- Props the rear part of a harvester's crop chute on the frame.
- Datum: top of the frame's rail, at the middle of its 100 mm width; outward is positive.
- The chute's underside starts 129 mm inward and 230 mm up, and falls outward at 33° for 315 mm. Its last 30 mm is taken by another bar.
- A steel tab on the rail, 68 mm wide and 68 mm high, has two upright slots 9 × 16 mm, at ±20 mm and 45 mm up. They take M8 screws, so that chute and frame, both welded, can be matched in height.
- Load: about 90 N standing, several times that on rough ground.
- Juice and wash water.
- Make 300 a year.

Chute and rail lie one above the other, so a single upright plate can join them. It is laser-cut from 4.76 mm 304, the chute's own steel, and welded under it.

The upper edge is cut to the 33° slope and runs for 265 mm. It begins 10 mm below the chute's upper end and stops 10 mm before the bar at the lip. From there the plate narrows to a foot 85 mm wide that covers the tab.

Two 9 mm holes, 40 mm apart, face the tab's slots; weld nuts behind them let the screws go in from the tab's side. The foot ends 22 mm above the rail. The slots move by about 4 mm each way, so the plate never touches the rail or the tab's weld. The standing load of 90 N is small for this section.

The part in build123d (millimetres):

```python
"""Chute stay. Carries the chute's rear end on the top rail.
Drawn flat on z = 0: x runs outward from the machine's middle, y up from the ground. The datum on the rail is at (400, 2410)."""

import math
from build123d import *

def sin(a):
    return math.sin(math.radians(a))


def cos(a):
    return math.cos(math.radians(a))


def tan(a):
    return math.tan(math.radians(a))


def toward(start, angle, ahead, aside=0):
    """The point that lies ahead of start at an angle, and aside of that line to the left."""
    return (start[0] + ahead * cos(angle) - aside * sin(angle), start[1] + ahead * sin(angle) + aside * cos(angle))


T3 = 3.04
T5 = 4.76
CLEAR = {4: 4.5, 6: 6.6, 8: 9, 10: 11, 12: 13.5, 16: 17.5, 20: 22}
LINE_X = 400
CASE_WIDTH = 264
CASE_IN = LINE_X - CASE_WIDTH / 2
CHUTE_TOP = 2640
CHUTE_SLOPE = 33
CHUTE_LENGTH = 315
APRON_LAP = 30
CHUTE_BEARS = (10, CHUTE_LENGTH - APRON_LAP - 10)
POST = 100
RAIL_Z = 2310
RAIL_TOP = RAIL_Z + POST
CHUTE_BOLTS = [(LINE_X + x, RAIL_TOP + 45) for x in (-20, 20)]


def rounded_path(points, closed=True):
    """Lines through points; a third number rounds that corner."""
    spots, edges, ends = [Vector(p[0], p[1]) for p in points], [], []
    for k, p in enumerate(points):
        here = spots[k]
        if len(p) < 3:
            ends.append((here, None, here))
            continue
        a, b = (spots[k - 1] - here).normalized(), (spots[(k + 1) % len(spots)] - here).normalized()
        half = a.get_angle(b) / 2
        ends.append((here + a * (p[2] / tan(half)), here + (a + b).normalized() * (p[2] / sin(half) - p[2]), here + b * (p[2] / tan(half))))
    for k, (first, middle, last) in enumerate(ends):
        if middle is not None:
            edges.append(Edge.make_three_point_arc(first, middle, last))
        following = ends[(k + 1) % len(ends)][0]
        if (closed or k + 1 < len(ends)) and (following - last).length > 1e-6:
            edges.append(Edge.make_line(last, following))
    return Wire(edges)


def outline(points):
    area = sum(p[0] * q[1] - q[0] * p[1] for p, q in zip(points, [*points[1:], points[0]]))
    return Face(rounded_path(points if area > 0 else points[::-1]))


def plate(points, thick, *holes, windows=()):
    """A flat piece on z = 0. Each of holes is a diameter and its places."""
    with BuildPart() as part:
        with BuildSketch():
            add(outline(points))
            for d, spots in holes:
                with Locations(*spots):
                    Circle(d / 2, mode=Mode.SUBTRACT)
            if windows:
                add([outline(w) for w in windows], mode=Mode.SUBTRACT)
        extrude(amount=thick)
    return part.part


def on_chute(along):
    """The point (x, y) that lies so far down the chute's underside."""
    return toward((CASE_IN + T3, CHUTE_TOP), -CHUTE_SLOPE, along)


foot = RAIL_TOP + 22

result = plate([*map(on_chute, CHUTE_BEARS), (LINE_X + 45, foot, 10), (LINE_X - 40, foot, 10)], T5, (CLEAR[8], CHUTE_BOLTS))
```
